The fixed core of a small robot turntable, needed 100,000 times a year, holds a gearmotor and guides a ring that turns round it, under 57 N of upward pull and 57 N sideways. From the ball's centre, z up, that ring goes on from below with a 14.6 mm bore radius; its upright guide rollers need a sleeve of 14.4 mm radius from z = −0.55 to 1.95, and six 5 mm thrust rollers run under a face at 2.6 between radii 19 and 21.5. The 12 × 10 mm motor lies along x at z = −6.7 with its face at x = 12, a 4 mm boss and M1.6 holes 9 mm apart, giving up to 137 N mm; below, sockets 4.2 mm wide at (±5.8, ±9.6) have their floor at −4.7 and take 2 mm screws, while above, a board of 14.7 mm radius lies at 3.9 with 1.7 mm screws at x = ±12.4 and two plugs, up to 6.6 mm wide, passing through at y = ±10.4.

One PA6-GF30 moulding holds the motor and both roller faces, which keeps the stack of parts at the gear mesh short. It is a cup with a 1.2 mm sleeve, a 1.3 mm floor over the motor and a 1.3 mm flange. At 9.5 N a roller, 5.85 mm out, the flange root sees about 13 MPa; a 0.4 mm fillet eases it.

The sleeve's radius changes by only 0.035 mm over its height, because draft there would become play at the guide rollers. Everything below it stays within 14.3 mm radius, so the turning ring passes over.

Two walls stand beside the motor. An end wall takes its screws, with a slot open below for the boss, so the motor rises straight in. One slide forms the screw holes. Four 4 mm legs stand in the sockets and carry the clamp of the long screws. A raised rim centres the board with 0.05 mm a side, and two 7 mm slots pass the plugs.

CAD program (build123d, mm):

```python
"""Inner ring."""

import math
from build123d import *

HIGH = (Align.CENTER, Align.CENTER, Align.MAX)
DRAFT = 1
SLIP = 0.1
SNUG = 0.05
LEAD_IN = 0.3
WALL = 1.3  # of the inner mouldings
SMALL_PILOT = 1.35
SMALL_BOSS = 3.6
FRAME_CLEAR = 2.2
FRAME_BOSS = 4
BALL_R = 27.5
MOTOR_Z, MOTOR_FRONT = -6.7, 12
MOTOR_W = 12
MOTOR_H = 10
MOTOR_BOSS_D = 4
MOUNT_PITCH = 9
MOUNT_CLEAR = 1.7
MOTOR_PLAY = 0.03  # a side, at its boss
MOTOR_TOP = MOTOR_Z + MOTOR_H / 2
ROLLER_D = 5
AXIAL_PLAY = 0.1
TRACK_OUT = 21.5
FLANGE_UNDER = ROLLER_D / 2 + AXIAL_PLAY
FLANGE_TOP = FLANGE_UNDER + WALL
SLEEVE_R = 14.4
DISH_TOP = -4.7
BOSS_SOCKET = 0.5
GUARD_IN = 6.1
GUARD_WALL = 1.2
SEAT_FROM, SEAT_WALL, SEAT_R, MOUNT_END = -11, 1.7, SLEEVE_R - 0.1, MOTOR_Z - 2.4  # the motor's seat on the inner ring
FRAME_SCREWS = [(sx * 5.8, sy * 9.6) for sx in (1, -1) for sy in (1, -1)]
LEAD_SLOT_AT, LEAD_SLOT_W, LEAD_SLOT_L = 10.4, 7, 4.4  # a 5-way plug, 6.6 wide, passes nose first on its way to the track board
TRACK_BOARD_R, TRACK_SCREW_AT = 14.7, 12.4


def lean(height, angle=DRAFT):
    """What a drafted wall gains over its height."""
    return height * math.tan(math.radians(angle))


def both_sides(points):
    """A closed outline from its right half."""
    return [*points, *[(-y, z) for y, z in reversed(points)]]


def motor_seat():
    """Two walls beside the motor, and the end wall that its gearbox is screwed to. All of it passes the rotating ring's bore."""
    with BuildPart() as seat:
        with BuildSketch(Plane.XY.offset(MOTOR_TOP)):
            with Locations((SEAT_FROM, 0)):
                Rectangle(MOTOR_FRONT + WALL - SEAT_FROM, 2 * (GUARD_IN + SEAT_WALL), align=(Align.MIN, Align.CENTER))
                Rectangle(MOTOR_FRONT - SEAT_FROM, 2 * GUARD_IN, align=(Align.MIN, Align.CENTER), mode=Mode.SUBTRACT)
        extrude(amount=DISH_TOP + BOSS_SOCKET + SLIP - MOTOR_TOP)
        with Locations((MOTOR_FRONT, 0, MOTOR_TOP)):
            Box(WALL, MOTOR_W, MOTOR_TOP - MOUNT_END, align=(Align.MIN, Align.CENTER, Align.MAX))
        with Locations((0, 0, MOTOR_TOP)):
            Cone(SEAT_R - lean(MOTOR_TOP - MOUNT_END, DRAFT * 0.6), SEAT_R, MOTOR_TOP - MOUNT_END, align=HIGH, mode=Mode.INTERSECT)
        # the motor's boss rises into an open slot
        with BuildSketch(Plane.YZ):
            with Locations((0, MOTOR_Z)):
                Circle(MOTOR_BOSS_D / 2 + MOTOR_PLAY)
                Polygon(*both_sides([(MOTOR_BOSS_D / 2 + 0.5, -MOTOR_BOSS_D), (MOTOR_BOSS_D / 2 + MOTOR_PLAY, 0)]), align=None)
                with PolarLocations(MOUNT_PITCH / 2, 2):
                    Circle(MOUNT_CLEAR / 2)
        extrude(amount=BALL_R, mode=Mode.SUBTRACT)
    return seat.part


floor_top, bore, rim, seat = MOTOR_TOP + WALL, SLEEVE_R - GUARD_WALL, TRACK_BOARD_R + SNUG, motor_seat()
with BuildPart() as ring:
    with BuildSketch(Plane.XZ) as section:
        Polygon((0, MOTOR_TOP), (SEAT_R, MOTOR_TOP), (SLEEVE_R - 0.03, MOTOR_TOP + 2 * LEAD_IN), (SLEEVE_R + 0.005, FLANGE_UNDER),
                (TRACK_OUT, FLANGE_UNDER), (TRACK_OUT, FLANGE_TOP), (rim + 1.2, FLANGE_TOP), (rim + 1.1, FLANGE_TOP + 0.5), (rim + 0.2, FLANGE_TOP + 0.5),
                (rim, FLANGE_TOP + 0.3), (rim, FLANGE_TOP), (bore + lean(FLANGE_TOP - floor_top), FLANGE_TOP), (bore, floor_top), (0, floor_top), align=None)
        fillet(section.vertices().sort_by_distance((SLEEVE_R, FLANGE_UNDER))[0], 0.4)
    revolve(axis=Axis.Z)

    # four legs stand in the outer ring's sockets
    with Locations(*[(x, y, MOTOR_TOP) for x, y in FRAME_SCREWS]):
        Cylinder(FRAME_BOSS / 2, MOTOR_TOP - DISH_TOP, align=HIGH)
    chamfer(ring.edges().group_by(Axis.Z)[0], 0.2)
    add(seat)

    # bosses for the track board
    with BuildSketch(Plane.XY.offset(floor_top)):
        with PolarLocations(TRACK_SCREW_AT, 2):
            Circle(SMALL_BOSS / 2 + 0.1)
    extrude(amount=FLANGE_TOP - floor_top, taper=DRAFT)
    with BuildSketch(Plane.XY.offset(floor_top)):
        with PolarLocations(TRACK_SCREW_AT, 2):
            Circle(SMALL_PILOT / 2)
    extrude(amount=FLANGE_TOP - floor_top, mode=Mode.SUBTRACT)

    with BuildSketch(Plane.XY.offset(floor_top)):
        with Locations(*FRAME_SCREWS):
            Circle(FRAME_CLEAR / 2)
    extrude(amount=DISH_TOP - floor_top, mode=Mode.SUBTRACT)
    with BuildSketch(Plane.XY.offset(floor_top)):
        with GridLocations(0, 2 * LEAD_SLOT_AT, 1, 2):
            RectangleRounded(LEAD_SLOT_W, LEAD_SLOT_L, 1)
    extrude(amount=-WALL, mode=Mode.SUBTRACT)

result = ring.part
```
